Design an ornamental aerial for the tail of a toy Mars rover, for children of eight and up, who plug it in by hand. It stands in a 4 mm hole, 3.2 mm deep and open below, in the flat top of a deck block. Measured from that top and the hole's axis, a tilting solar panel swings past 11.7 mm behind, and from 29.5 mm up a flag hangs 3.8 mm to one side. It carries nothing but gets knocked, and its end must not be a point. We need 100,000 a year at toy prices.

An ornament at this price should be one shot of plastic with no work after it, so the aerial is a single ABS moulding. Its foot is a plug 3.8 mm long, with a core 0.06 mm under the 4 mm hole and four crush ribs that measure 0.1 mm over it, which hold by hand force.

The stem steps down from 4.6 to 3.3 and 2.5 mm, thickest at the bottom where a knock bends it most. Two discs, 13.5 and 8.7 mm across, make it read as an aerial. The larger reaches 6.75 mm from the axis, clear of the panel's 11.7. Beside the flag there is only the thin stem and a 3.6 mm ball, which reaches 1.8 mm out and blunts the end at 33 mm up.

It lies in the mould with the parting through its axis. The discs' faces lean by 3 degrees, so they release without slides.

The model, in CadQuery:

```python
"""Aerial."""

import math
import cadquery as cq

SHOULDER_DRAFT = 3  # on the collars of rods that are moulded lying down
PEG_PLAY, RIB_GRIP = 0.06, 0.1  # what the child presses: its core is so much under its hole, and the lands of four crush ribs so much over it
CRUSH_H, CRUSH_W, RIB_L = (PEG_PLAY + RIB_GRIP) / 2, 0.15, 1.5  # a rib's height, its land, and the length that it grips over: about 20 N a peg, in or out
LEAD_IN = 0.3
PLUG = 4.0  # the foot of each mast
PLUG_L = 4.0
AERIAL_STEPS = [(6.5, 1.2), (4.6, 14.2), (13.5, 15.9), (3.3, 20.2), (8.7, 21.8), (2.5, 30.5)]
AERIAL_BALL, AERIAL_L = 3.6, 31.3


def turned(profile):
    """Revolves a profile of (radius, height) about the Z axis."""
    return cq.Workplane("XZ").polyline(profile).close().revolve(360, (0, 0), (0, 1))


def spindle(steps):
    """The profile of a rod with collars, from (diameter, height reached); each collar thins toward its rim."""
    lean = math.tan(math.radians(SHOULDER_DRAFT))
    points = [(0, 0), (steps[0][0] / 2, steps[0][0] / 2 * lean)]
    for (d, top), (next_d, _) in zip(steps, [*steps[1:], (0, 0)]):
        drop, edge = (d - next_d) / 2 * lean, min(abs(d - next_d) / 6, LEAD_IN)
        if d > next_d:
            points += [(d / 2, top - drop - edge), (d / 2 - edge, top - drop), (next_d / 2, top)]
        else:
            points += [(d / 2, top), (next_d / 2 - edge, top - drop), (next_d / 2, top - drop + edge)]
    return points


def plug():
    """The foot that a mast is plugged in with: a core with a lead-in, and four crush ribs that grip over the mouth of the hole."""
    root, bottom = 0.5, 0.2 - PLUG_L
    r, over = (PLUG - PEG_PLAY) / 2, PLUG / 2 + RIB_GRIP
    end = RIB_L + 2 * LEAD_IN

    core = turned([(0, root), (r, root), (r, bottom + LEAD_IN), (r - LEAD_IN, bottom), (0, bottom)])

    inner, outer = r - 2 * CRUSH_H, r + CRUSH_H * 1.25
    rib = (
        cq.Workplane("XY", origin=(0, 0, root))
        .polyline([(inner, -CRUSH_W), (outer, -CRUSH_W / 2), (outer, CRUSH_W / 2), (inner, CRUSH_W)])
        .close()
        .extrude(-(end + root))
        .intersect(cq.Workplane("XY", origin=(0, 0, root + 1)).circle(r + CRUSH_H).extrude(-(end + root + 2)))
        .intersect(turned([(0, root + 1), (over, root + 1), (over, 0.45 - end), (r - CRUSH_H / 2, -end), (0, -end)]))
    )
    for angle in (0, 90, 180, 270):
        core = core.union(rib.rotate((0, 0, 0), (0, 0, 1), angle))
    return core


result = (
    turned(spindle(AERIAL_STEPS))
    .union(plug())
    .union(cq.Workplane("XY").sphere(AERIAL_BALL / 2).translate((0, 0, AERIAL_L)))
)
```
